Where two arms of a cargo drone cross, we need a piece that locks them together at a right angle. Both are carbon tubes of 22 mm outside diameter with 1.5 mm walls. Take the lower tube's axis as z = 0 and x; the upper tube runs along y at z = 24 mm. Neither tube may take a structural screw, but each has a 3.1 mm hole facing the other at the crossing.

Existing caps close round the far sides. One, 22 mm long, sits over the upper tube, with M3 clearance holes at x = ±18, y = ±6.5. Two, 12 mm long, sit under the lower tube at x = ±20, with holes at y = ±18. Their ears are 4.5 mm thick and the screws are M3 x 12.

One rotor at full lift loads a crossing with about 100 N, up or down. It works outdoors. We need 80 a year.

The tubes leave only 2 mm between them, so one solid block with two crossed half-bores suits better than two joined saddles. I mill it from 6061 bar in two set-ups, underside first. Left bare, it would corrode outdoors where it touches the carbon, so I have it anodised after tapping, 0.015 mm thick and sealed. Up to half of that film grows outward, which takes at most 0.015 mm off the dowel hole and 0.03 mm off the threads' pitch diameter; the 3 mm dowel and the M3 screws still go in. The caps touch the carbon too, and I ask their designer for the same finish.

The base is 54 x 44 mm, long enough for both lower caps. A 44 x 22 mm pad rises from it to carry the upper tube. Each half-bore stops 0.75 mm short of its tube's axis, so the screws squeeze the tube before the faces meet.

All eight screw holes are tapped M3. The upper four are blind, drilled 10.5 mm deep, because deeper ones would run towards the lower bore. The lower four pass through flanges 8.25 mm thick, left by pockets milled from above. The pockets save mass, and 3 mm walls at their ends stay up to z = 18.

A 3.1 mm hole through the centre takes a bonded dowel that enters both tubes and keeps them from sliding or rolling in their half-bores. The crossed half-bores themselves hold the right angle.

The model, in build123d:

```python
"""Crossing saddle. Lies on a crosswise tube (along x) and carries a lengthwise one.

Aluminium 6061, anodised 0.015 mm thick and sealed after tapping, for it touches carbon outdoors.
"""

import math
from build123d import *

M3_CORE, M3_THREAD, M3_DRILLED = 2.5, 8, 10.5  # blind tapped holes
STEP = 24  # the lengthwise tubes lie this far over the crosswise ones
TUBE_D = 22
PIN_HOLE = 3.1
CLAMP_HALF, CLAMP_BOLT = 22, 18  # half width over the ears, and to the screws
CLAMP_GAP = 0.75  # each half stops this short of the tube's axis, so that the screws squeeze
CLAMP_ROOT = 3.2
WIDE = 22
WIDE_BOLT = 6.5
CROSSING_L, CROSSING_R, CROSSING_STRAP = 54, 4, 20
CROSSING_PAD, CROSSING_PAD_R, CROSSING_FLOOR, CROSSING_RIM, CROSSING_RIM_Z = 26, 2, 9, 3, 18


def tan(degrees):
    return math.tan(math.radians(degrees))


BOTH = (1, -1)


def clamp_bolts(length):
    """The screws of a strap or saddle whose tube lies along y."""
    return [(s * CLAMP_BOLT, y) for s in BOTH for y in ((WIDE_BOLT, -WIDE_BOLT) if length == WIDE else (0,))]


def blind_m3():
    """A blind M3 hole that goes down from z = 0."""
    with BuildPart() as hole:
        with BuildSketch(Plane.XZ):
            Polygon((0, 0), (0, -M3_DRILLED - M3_CORE / 2 * tan(20)), (M3_CORE / 2, -M3_DRILLED), (M3_CORE / 2, -M3_THREAD), (1.5, -M3_THREAD), (1.5, 0), align=None)
        revolve(axis=Axis.Z)
    return hole.part


CROSSING_LOWER_BOLTS = [(a * CROSSING_STRAP, b * CLAMP_BOLT) for a in BOTH for b in BOTH]


def crossing_pockets():
    with BuildSketch() as pockets:
        with Locations(*[(0, s * (CROSSING_PAD / 2 + CLAMP_HALF / 2)) for s in BOTH]):
            RectangleRounded(CROSSING_L - 2 * CROSSING_RIM, CLAMP_HALF, CLAMP_ROOT)
    return pockets.sketch


with BuildPart() as block:
    with BuildSketch(Plane.XY.offset(CLAMP_GAP)):
        RectangleRounded(CROSSING_L, 2 * CLAMP_HALF, CROSSING_R)
    extrude(amount=CROSSING_RIM_Z - CLAMP_GAP)
    with BuildSketch(Plane.XY.offset(CROSSING_RIM_Z)):
        RectangleRounded(2 * CLAMP_HALF, WIDE, CROSSING_PAD_R)
    extrude(amount=STEP - CLAMP_GAP - CROSSING_RIM_Z)
    with BuildSketch(Plane.XY.offset(CROSSING_FLOOR)):
        add(crossing_pockets())
    extrude(amount=STEP, mode=Mode.SUBTRACT)
    Cylinder(TUBE_D / 2, 2 * CROSSING_L, rotation=(0, 90, 0), mode=Mode.SUBTRACT)
    with Locations((0, 0, STEP)):
        Cylinder(TUBE_D / 2, 2 * CROSSING_L, rotation=(90, 0, 0), mode=Mode.SUBTRACT)
    with Locations(*[(x, y, STEP - CLAMP_GAP) for x, y in clamp_bolts(WIDE)]):
        add(blind_m3(), mode=Mode.SUBTRACT)
    with Locations(*CROSSING_LOWER_BOLTS):
        Hole(1.5)  # M3
    Hole(PIN_HOLE / 2)

result = block.part
```
